Between two steel end walls, an indoor robot needs the main sheet of a bridge that closes its loading bay at the top. From the robot's middle and the floor, the walls end in flanges at height 845, from x ±256 to ±272, with M4 nuts at x ±265.5, y 0 and ±85. A plastic ceiling hangs inside, its outer faces at height 973 and x ±253 with corners of R31, and side plates are welded along both edges at y ±110. Two camera brackets, 3 mm thick, screw down on top with countersunk M3 × 5 screws at x ±154 and ±190, y ±28; 20 bridges are built a year.

The sheet has to turn from one wall to the other close round a ceiling. I cut it from 2 mm S355 by laser, fold a flange outward at each end and roll the two upper corners to an inside radius of 34 mm. Rolled corners leave no joint in the arch and follow the ceiling's round corners.

Its underside lies at 974 mm, 1 mm over the ceiling. That leaves no room for nuts, so the brackets' M3 threads are cut in the sheet itself. Two millimetres hold four threads. An M3 × 5 screw through a 3 mm bracket ends flush with the underside.

The end flanges lie on the walls' flanges, with 4.5 mm holes for the M4 screws. The sheet is 220 mm wide and fits between the side plates, which stiffen it once welded. Windows lighten the top and the legs. The holes near the bends are drilled after folding, and the coating follows the welding.

The part in build123d (millimetres):

```python
"""Bridge web."""

from build123d import *

SIDES = (1, -1)  # left and right, or front and rear
UP = (Align.CENTER, Align.CENTER, Align.MIN)
CLEAR = {3: 3.4, 4: 4.5, 5: 5.5, 6: 6.6, 8: 8.5, 10: 10.5}  # clearance holes by thread
SHEET, BEND_R = 2, 2  # all folded steel, S355
FOLD = SHEET + BEND_R
WEB_X = 256
FLANGE_X = 272
FRAME_Y = 112
JOINT_Z, JOINT_X, JOINT_PITCH = 845, 265.5, 85
WINDOW_Y = (25, 77)
BRIDGE_WINDOW = (874, 900)
ARCH_X, ARCH_Z = 222, 940  # centre of the bridge's corners
ARCH_R = WEB_X - ARCH_X
BRIDGE_FLOOR = ARCH_Z + ARCH_R + SHEET
FLOOR_WINDOWS = [(-65, -29), (22, 131)]
BRACKET_SCREWS = [(x, s * 28) for x in (154, 190) for s in SIDES]


def block(x0, x1, y0, y1, z0, z1):
    return Solid.make_box(abs(x1 - x0), abs(y1 - y0), abs(z1 - z0), Plane((min(x0, x1), min(y0, y1), min(z0, z1))))


def patch(u0, u1, v0, v1, r=0):
    """A rectangle by its limits, with corners of radius r."""
    with BuildSketch() as sketch:
        with Locations(((u0 + u1) / 2, (v0 + v1) / 2)):
            Rectangle(abs(u1 - u0), abs(v1 - v0))
        if r:
            fillet(sketch.vertices(), r)
    return sketch.sketch


def bend(start, end, first, second, r=BEND_R, t=SHEET):
    """Sheet bent about the axis from start to end; first and second point from the axis to the two flats."""
    a, b, u, v = Vector(start), Vector(end), Vector(first).normalized(), Vector(second).normalized()
    section = Face(Wire.make_polygon([a + u * r, b + u * r, b + u * (r + t), a + u * (r + t)]))
    return Solid.revolve(section, u.get_angle(v), Axis(a, u.cross(v)))


y, root, z0 = FRAME_Y - SHEET, WEB_X + FOLD, JOINT_Z + FOLD
with BuildPart() as web:
    with BuildSketch(Plane.XY.offset(BRIDGE_FLOOR)):
        Rectangle(2 * ARCH_X, 2 * y)
        for s in SIDES:
            for span in FLOOR_WINDOWS:
                add(patch(*span, s * WINDOW_Y[0], s * WINDOW_Y[1], 2), mode=Mode.SUBTRACT)
            with Locations(*[(s * x, y) for x, y in BRACKET_SCREWS]):
                Circle(1.5, mode=Mode.SUBTRACT)  # M3: four threads in S355 bear 3 kN, and the ceiling leaves no room for a nut
    extrude(amount=-SHEET)
    for e in SIDES:
        add(bend((e * ARCH_X, -y, ARCH_Z), (e * ARCH_X, y, ARCH_Z), (0, 0, 1), (e, 0, 0), ARCH_R))
        with BuildSketch(Plane.YZ.offset(e * (WEB_X + SHEET / 2))):
            add(patch(-y, y, z0, ARCH_Z))
            for s in SIDES:
                add(patch(s * WINDOW_Y[0], s * WINDOW_Y[1], *BRIDGE_WINDOW, 2), mode=Mode.SUBTRACT)
        extrude(amount=SHEET / 2, both=True)
        add(bend((e * root, -y, z0), (e * root, y, z0), (-e, 0, 0), (0, 0, -1)))
        add(block(e * root, e * FLANGE_X, -y, y, JOINT_Z, JOINT_Z + SHEET))
        with Locations((e * JOINT_X, 0, JOINT_Z)), GridLocations(0, JOINT_PITCH, 1, 3):
            Cylinder(CLEAR[4] / 2, SHEET, align=UP, mode=Mode.SUBTRACT)

result = web.part
```
